- Links a piston rod to the flat blade of a valve. Datum: the pin's axis, rod upward.
- Blade: 7 thick, its head reaching 11 above the pin. It must be free to shift 0.3 toward either face.
- Pin: shoulder screw, shoulder 10 × 20, M8 end. Its nut also holds a thin steel flag against this part.
- Rod: end face 29 above the pin, tapped M16 × 1.5, 24 deep. An 8 mm lock nut sits beneath it. The blade's height must be adjustable by 2 each way.
- A gland lies 17 below the pin at the bottom of the stroke; at the top, 110 higher, the lock nut enters a 38 mm well.
- Push 7.1 kN, pull 6.6 kN. Wet surroundings.
- 1,500 a year.

Stud and fork in one piece save a joint in the load path. I turn and thread the stud on 30 mm C45 bar, then mill two flats, the slot and the pin hole, and zinc plate it.

The slot is 7.6 wide, 0.3 clear on each face of the blade, and closes 12 above the pin, just over the blade's head. The flats are 21 apart, 1 mm more than the screw's shoulder, so the nut holds the flag on the fork and does not bottom on the shoulder.

The M16 × 1.5 stud ends 49 above the pin: 20 in the rod, with 4 of tapped depth spare for the adjustment. Its 13.6 relief sees 49 MPa. The fork ends 9 below the pin, which keeps 8 to the gland. The 4 mm of metal under the hole carries the pull at about 62 MPa in shear.

The model, in CadQuery:

```python
"""Clevis. About its pin. The stud screws into the rod and sets the blade's depth."""

import cadquery as cq

PIN_HOLE = 10.1
ROD_THREAD = 16
RELIEF = (13.6, 3)
CLEVIS_D = 30
CLEVIS_AF = 21
CLEVIS_FOOT = 9
CLEVIS_TOP = 18
CLEVIS_END = 49
CLEVIS_GAP = 7.6
CLEVIS_SLOT = 12
THREAD_END = 1


def turned(*points):
    """A solid of revolution about z through (diameter, z) points."""
    return (
        cq.Workplane("XZ")
        .polyline([(d / 2, z) for d, z in points])
        .close()
        .revolve(360, (0, 0, 0), (0, 1, 0))
    )


relief_d, relief = RELIEF
clevis = (
    turned(
        (0, -CLEVIS_FOOT),
        (CLEVIS_D, -CLEVIS_FOOT),
        (CLEVIS_D, CLEVIS_TOP - 1),
        (CLEVIS_D - 2, CLEVIS_TOP),
        (relief_d, CLEVIS_TOP),
        (relief_d, CLEVIS_TOP + relief),
        (ROD_THREAD, CLEVIS_TOP + relief),
        (ROD_THREAD, CLEVIS_END - THREAD_END),
        (ROD_THREAD - 2 * THREAD_END, CLEVIS_END),
        (0, CLEVIS_END),
    )
    .intersect(cq.Workplane().box(2 * CLEVIS_D, CLEVIS_AF, 4 * CLEVIS_END))
    .cut(cq.Workplane().box(2 * CLEVIS_D, CLEVIS_GAP, 2 * CLEVIS_SLOT))
    .cut(cq.Workplane("XZ").circle(PIN_HOLE / 2).extrude(CLEVIS_AF, both=True))
)

result = clevis
```
